Six antenna legs hinge under a round crown. The crown holds the upper half of each hinge pin; design the part that holds the lower half. It should also let a fitter hang all six legs in place and raise them together.

Datum: the antenna's axis, and the crown's flat face, in which the pin axes lie. The pins are 4 × 12 mm, tangential, at radius 16 mm, every 60°. Each passes through a 6 mm thick tongue with a 10 mm ball end, whose leg swings from 4° to 33° off the axis, downward and outward. Midway between legs the crown has M2.5 threads at radius 12.7 mm. A 17.9 mm column passes through the middle. The crown's recess is 40.3 mm across at the face, widens downward, and is 5.5 mm deep.

In a gale one leg can load its pin with 190 N, of which 100 N pulls away from the crown. 200 a year, outdoors.

A flat disc fills the recess: 40 mm across and 5 mm thick, in black anodised 6061. It is turned, and milled while still held by a stub, so slots and pin beds share one centre.

Six slots, 6.1 mm wide, take the tongues. They run out through the rim, which lets each leg hang and swing. Half-round beds in the top face hold the pins by gravity until the crown comes down on them. Beside the slot 5.1 mm of each pin is carried, so 190 N presses with 190/(4 × 5.1) = 9 MPa.

The slots leave six lands, joined only by a 1.5 mm ring round the bore. Each land therefore has its own screw hole, 2.7 mm, and doesn't rely on the ring. Under the pins 3 mm of metal remains. The bore is 18.2 mm, clear of the column, because the crown alone should centre it.

The part in CadQuery (millimetres):

```python
"""Pin retainer. The six legs hang in it by their pins, so that they go up into the crown together.

Its underside is at z = 0; the crown's face, with the pin axes, is at z = 5.
"""

import math
import cadquery as cq

ways = 6
way_step = 360 // ways
arm_ways = [way_step // 2 + way_step * k for k in range(ways)]
lobe_ways = [way_step * k for k in range(ways)]  # midway between the legs
hub_d = 50
pivot_r = 16
edge = 0.3  # broken edges
fit = 0.1  # play of pilots and slides, on the diameter
clearance = {2.5: 2.7, 3: 3.4, 4: 4.5, 5: 5.5}
pin_d = 4
pin_seat_len = 11.2
slot_w = 6.1
slot_in = 10.6
slot_corner = 1.6
retainer_d, retainer_t = 40, 5
retainer_screw = 2.5
retainer_screw_r = 12.7
column_hole = 18
loose_hole = column_hole + 2 * fit


def round_seat(d, length):
    """What a ball mill leaves along y, between two centres on z = 0."""
    r, end = d / 2, length / 2
    mid = r * math.sqrt(0.5)
    return (
        cq.Workplane("XY")
        .moveTo(0, -end - r)
        .threePointArc((mid, -end - mid), (r, -end))
        .lineTo(r, end)
        .threePointArc((mid, end + mid), (0, end + r))
        .close()
        .revolve(360, (0, 0, 0), (0, 1, 0))
    )


def pin_seats(z):
    """The half-round beds of the six hinge pins."""
    seat = round_seat(pin_d, pin_seat_len).val()
    return (
        cq.Workplane("XY", origin=(0, 0, z))
        .polarArray(pivot_r, arm_ways[0], 360, ways)
        .eachpoint(lambda loc: seat.moved(loc), True)
    )


def leg_slots(width, r_in, r_out, depth):
    """A radial slot at each leg."""
    slot = cq.Sketch().rect(r_out - r_in, width).vertices().fillet(slot_corner)
    return (
        cq.Workplane("XY")
        .polarArray((r_in + r_out) / 2, arm_ways[0], 360, ways)
        .placeSketch(slot)
        .extrude(depth)
    )


retainer = (
    cq.Workplane("XY")
    .circle(retainer_d / 2)
    .circle(loose_hole / 2)
    .extrude(retainer_t)
    .edges("%CIRCLE")
    .chamfer(edge)
    .cut(leg_slots(slot_w, slot_in, hub_d / 2, retainer_t))
    .cut(pin_seats(retainer_t))
)
screw_holes = (
    cq.Workplane("XY")
    .polarArray(retainer_screw_r, lobe_ways[0], 360, ways)
    .circle(clearance[retainer_screw] / 2)
    .extrude(retainer_t)
)

result = retainer.cut(screw_holes)
```
